The user of a trailer jack holds this part while winding the crank round, more than a hundred turns for a full lift. It should stay still in the palm while the crank turns.
- It spins on a steel pin, 10 mm in diameter, that stands up from the crank. The pin is clear for 56.6 mm and ends in a head 15 mm across and 3 mm high.
- The pin's head must not touch the hand.
- A full hand, bare or gloved, pushes sideways with up to 200 N.
- It stays outdoors all year, in sun, frost and rain, and mustn't hold water.
- Quantity: 100,000 a year.

Sun and rain point to ASA, which keeps its colour and toughness outdoors, and the volume to injection moulding.

The barrel is 92 mm long, about a palm's width. It swells from 26.5 mm at the ends to 29.5 mm near the middle, and the mould parts at that widest ring, so both halves release.

Inside, a hub 56 mm long runs on the pin with 0.6 mm of end play; its bore narrows to 10.3 mm at mid-length. It stops well below the barrel's top, so the pin's head lies sunk in the hollow. Four ribs, up to 2.2 mm thick, tie hub to barrel. A solid grip would sink and cool slowly; here cores enter from both ends, with 0.6° of draft, and meet halfway up the hub. The gaps between the ribs go right through, so rain drains out.

The model, in CadQuery:

```python
"""Grip."""

from math import radians, tan
import cadquery as cq

GRIP_L, GRIP_D, GRIP_END_D, GRIP_WAIST, GRIP_EDGE = 92, 29.5, 26.5, 48, 1.5
GRIP_BORE, GRIP_DRAFT, GRIP_PLAY = 21.5, 0.6, 0.3
GRIP_HUB_L, GRIP_HUB_WALL, GRIP_RIBS, GRIP_RIB_T = 56, 2.2, 4, 2.2  # ribs tie the hub to the barrel, and rain runs out between them
SPINDLE_D = 10


def grip_body():
    """The grip's barrel, widest at the parting line."""
    return (
        cq.Workplane("XZ")
        .polyline([(0, 0), (GRIP_END_D / 2, 0), (GRIP_D / 2, GRIP_WAIST), (GRIP_END_D / 2, GRIP_L), (0, GRIP_L)])
        .close()
        .revolve(360, (0, 0, 0), (0, 1, 0))
        .faces("|Z")
        .edges()
        .fillet(GRIP_EDGE)
    )


draft, meet = tan(radians(GRIP_DRAFT)), GRIP_HUB_L / 2  # the cores taper from both ends, and meet halfway up the hub
bore, mouth, rib = (SPINDLE_D + GRIP_PLAY) / 2, GRIP_BORE / 2, GRIP_RIB_T / 2
hub, taper, throat = bore + GRIP_HUB_WALL, meet * draft, mouth - (GRIP_L - meet) * draft

cores = (
    cq.Workplane("XZ")
    .polyline([
        (0, GRIP_L), (0, 0), (bore + taper, 0), (bore, meet), (bore + taper, GRIP_HUB_L), (hub, GRIP_HUB_L), (hub + taper, meet), (hub, 0),
        (mouth, 0), (throat, meet), (mouth, GRIP_L),
    ])
    .close()
    .revolve(360, (0, 0, 0), (0, 1, 0))
)
grip = grip_body().cut(cores)

web = (
    cq.Workplane("YZ", origin=(hub - rib, 0, 0))
    .polyline([(taper - rib, 0), (rib - taper, 0), (rib, meet), (rib - taper, GRIP_HUB_L), (taper - rib, GRIP_HUB_L), (-rib, meet)])
    .close()
    .extrude(mouth - hub + 1.5 * rib)
)
for k in range(GRIP_RIBS):
    grip = grip.union(web.rotate((0, 0, 0), (0, 0, 1), 45 + k * 360 / GRIP_RIBS))

# the curved edges are those where the ribs run into the hub and the barrel
result = grip.edges().filter(lambda edge: edge.geomType() not in ("LINE", "CIRCLE")).fillet(rib / 2)
```
